Lifting a dust bin out of a floor robot takes a handle that folds flat under the lid.

- The bin's cover is a flat plate with two lugs. Their outer faces are 85 apart.
- Pivot: a 2 mm steel pin in each lug, on one common axis 2.65 above the plate. The pins are pressed into the lugs from outside, with their heads about 47.4 from the middle.
- The handle swings 180 degrees and may lie to either side.
- Room: a rib stands 29.9 from the pivot axis on each side; the lid is 10.4 above the plate.
- Pull: 13 N to free the bin from its magnets, plus 3 N for the full bin.
- Two or three fingers must fit under it.
- 100,000 robots a year, one handle each.

A plain U-shaped bail does the job. Its arms stand outside the lugs, 85.6 mm apart inside, which leaves 0.3 mm on each side. It reaches 25 mm from the pivot, so it clears the ribs whichever way it lies.

It is 5.2 mm thick, half of that below the axis, and so it lies just clear of the plate. Raised, it leaves about 20 mm between pivot axis and bar for the fingers.

The bar is 4.4 mm wide. With the whole 16 N in the middle of a 90 mm span, the moment is 16 x 90 / 4 = 360 N mm. The section modulus is 5.2 x 4.4² / 6 = 16.8 mm³, so the stress is 21 MPa, which ABS bears.

Each arm ends in a round eye with a 2.3 mm hole, free on the 2 mm pin. The handle is injection moulded and parted at mid-thickness, with 1 degree of draft each way on its outer faces. Two slides form the eyes.

The part in CadQuery (millimetres):

```python
"""Bin handle, lying flat. The pivot axis is the y axis, 2.65 above the cover's plate, with y = 0 midway between the lugs."""

import cadquery as cq

DRAFT = 1
HANDLE_Y = 45
HANDLE_R = 2.6
HANDLE_W = 4.4
HANDLE_REACH = 25
HANDLE_EYE_D = 2.3


def grown(area, by):
    """An area (x0, x1, y0, y1) with a margin all round."""
    return area[0] - by, area[1] + by, area[2] - by, area[3] + by


def rectangle(area, r):
    x0, x1, y0, y1 = area
    return (
        cq.Sketch()
        .push([((x0 + x1) / 2, (y0 + y1) / 2)])
        .rect(x1 - x0, y1 - y0)
        .reset()
        .vertices()
        .fillet(r)
    )


def across(length, d, y):
    """A cylinder along y."""
    return cq.Workplane("XZ", origin=(0, y + length / 2, 0)).circle(d / 2).extrude(length)


outside = (-20, HANDLE_REACH, -HANDLE_Y - HANDLE_W / 2, HANDLE_Y + HANDLE_W / 2)
inside = (
    cq.Workplane("XY", origin=(0, 0, -HANDLE_R))
    .placeSketch(rectangle(grown(outside, -HANDLE_W), 12 - HANDLE_W))
    .extrude(2 * HANDLE_R)
)
front = cq.Workplane("XY").box(2 * HANDLE_REACH, 3 * HANDLE_Y, 4 * HANDLE_R, centered=(False, True, True))
lugs = across(HANDLE_W - 0.2, 2 * HANDLE_R - 0.1, HANDLE_Y).mirror("XZ", union=True)

handle = (
    cq.Workplane("XY")
    .placeSketch(rectangle(outside, 12))
    .extrude(HANDLE_R, taper=DRAFT)
    .mirror("XY", union=True)
    .cut(inside)
    .intersect(front)
    .union(lugs)
    .cut(across(3 * HANDLE_Y, HANDLE_EYE_D, 0))
)

result = handle
```
